Both ends of the thumb's link need a pivot. The link is 1.5 mm thick with 2.05 mm holes, and loads each pivot with up to 250 N, pushing and pulling, while it rocks a million times.

One pivot sits in an aluminium arm 1.8 mm thick, the other in a thicker aluminium core. Both have a 2.0 mm hole and are reached from the link's side only. The link needs 0.1 mm of air on each face. Behind the thin arm a gearbox turns 0.1 mm away, so nothing may come through.

The pivot must keep the link from slipping off. A rubber boot closes over the one in the thin arm, with no access until it is taken off. Two in each hand, so 2,000 a year.

With access from one side and nothing allowed behind, a headed stud pressed into the hole is the simplest pivot. It needs no thread or clip that could work loose.

The shank is 2.02 mm across, a 0.02 mm press in the 2.0 mm hole, and 4.4 mm long. Of that, 1.7 mm spans the link with its air and 2.7 mm enters the arm, which needs a 1 mm boss here, and stops 0.1 mm short of the far face. A 0.3 mm taper leads it in. The head is 3 mm across and 0.5 mm high, enough to hold the link.

The load acts 0.85 mm from the arm: 250 × 0.85 / 0.81 = 260 MPa. Hardened stainless 420 bears that easily and resists wear from the rocking link. The stud is turned from bar, hardened to 50 HRC and ground on the shank, which serves both the press fit and the bearing.

The aluminium round it sets the shank's length. In the plain 1.8 mm arm the taper would leave only 1.4 mm of full shank, and the overhung load would press the hole's mouth with 250 × (6 × 0.85 + 4 × 1.4) / (2.02 × 1.4²) = 680 MPa, where 7075-T6 yields at 500 MPa. Pushing and pulling would widen the hole and loosen the stud. The longer shank has 2.4 mm of grip, and the pressure falls to 250 × (6 × 0.85 + 4 × 2.4) / (2.02 × 2.4²) = 320 MPa. The core is deep enough for the same stud.

The arm's designer is asked for a boss round the hole on the link's side, 4 mm across and 1 mm high, which makes the arm 2.8 mm thick there. The link's designer is asked to step the link's end out by 1 mm to clear it. The rest of the link keeps its line, because the boot's folds lie less than 1 mm off it. The stud needs the boss: pressed as deep into the plain arm, it would come 0.9 mm through and foul the gearbox.

CAD program (FreeCAD, mm):

```python
"""Link stud."""

import FreeCAD as App
import Part
from FreeCAD import Vector

PRESS = 0.02
LEAD_IN = 0.3
LINK_PIN_D = 2
STUD_LENGTH = 4.4  # 2.7 of it in the hole, for which the arm needs a boss 1 high
STUD_HEAD = (3, 0.5)


def turned(steps):
    """The half section of a round piece on Z, from (diameter, z) corners."""
    points = [Vector(d / 2, 0, z) for d, z in steps]
    return Part.Face(Part.makePolygon(points + points[:1]))


def stud_steps():
    d = LINK_PIN_D + PRESS
    return [(d - 0.4, -STUD_LENGTH), (d, LEAD_IN - STUD_LENGTH), (d, 0), (STUD_HEAD[0], 0), STUD_HEAD]


section = turned([(0, -STUD_LENGTH), *stud_steps(), (0, STUD_HEAD[1])])
stud = section.revolve(Vector(0, 0, 0), Vector(0, 0, 1), 360)

result = stud
Part.show(result)
```
